A crop-spraying drone makes its droplets by throwing liquid off a spinning disc. Liquid, up to 10 L/min, falls onto the disc through a 12 mm hole around the shaft, about 7 mm above it. The shaft is 5 mm with a flat 2 mm from its axis, has a shoulder above and an M5 thread below, and turns at up to 16,000 rpm with 0.2 N m rated. Droplets of 150 to 400 µm are wanted, set by speed alone. The discs wear and get knocked, so they should be cheap to replace; new aircraft take 10,000 a year.

Diameter is the main choice. Droplets get finer with speed and diameter, but the torque to spin the liquid rises with the radius squared. At 66 mm, 10 L/min needs 0.167 × ω × 0.033² N m, which reaches 0.2 N m at about 10,500 rpm. Droplets there are roughly 115 µm by the usual disc formula, so 150 µm at full flow is within reach; this has to be tested.

The disc is a shallow dish. Liquid lands in the flat middle and climbs to the rim, where 24 vanes between 21 and 32 mm radius bring it to rim speed and divide it evenly.

Acetal is light and resists the liquids. At 55 m/s rim speed the hoop stress is about 1,410 × 55² = 4.3 MPa, far below its strength. It moulds in one simple tool. A D-shaped bore fits the shaft's flat, and one nut from below frees the disc.

The part in FreeCAD (millimetres):

```python
"""Spray disc."""

import math
import FreeCAD as App
import Part
from FreeCAD import Vector

DISC_D = 66
Z = Vector(0, 0, 1)


def tan(degrees):
    return math.tan(math.radians(degrees))


def oblong(w, h, z, at=(0, 0)):
    corners = [Vector(at[0] + i * w / 2, at[1] + j * h / 2, z) for i, j in ((-1, -1), (1, -1), (1, 1), (-1, 1))]
    return Part.makePolygon([*corners, corners[0]])


def turned(profile):
    """A profile of (r, z) corners revolved about z."""
    points = [Vector(r, 0, z) for r, z in profile]
    return Part.Face(Part.makePolygon([*points, points[0]])).revolve(Vector(0, 0, 0), Z, 360)


rim = DISC_D / 2
disc = turned([(0, -3), (16, -3), (rim, 0), (rim, 2), (16, -0.5), (4.6, -0.5), (4.4, 5), (0, 5)])

inset = 3.5 * tan(2)
at = (rim - 6.5, 0)
rib = Part.makeLoft([oblong(11, 1.4, 0, at), oblong(11 - 2 * inset, 1.4 - 2 * inset, 3.5, at)], True, True)
disc = disc.multiFuse([rib.rotated(Vector(0, 0, 0), Z, a) for a in range(0, 360, 15)])

bore = Part.makeCylinder(5.05 / 2, 10, Vector(0, 0, -4))
disc = disc.cut(bore.common(Part.makeBox(5.03, 6, 10, Vector(-3, -3, -4))))

result = disc
Part.show(result)
```
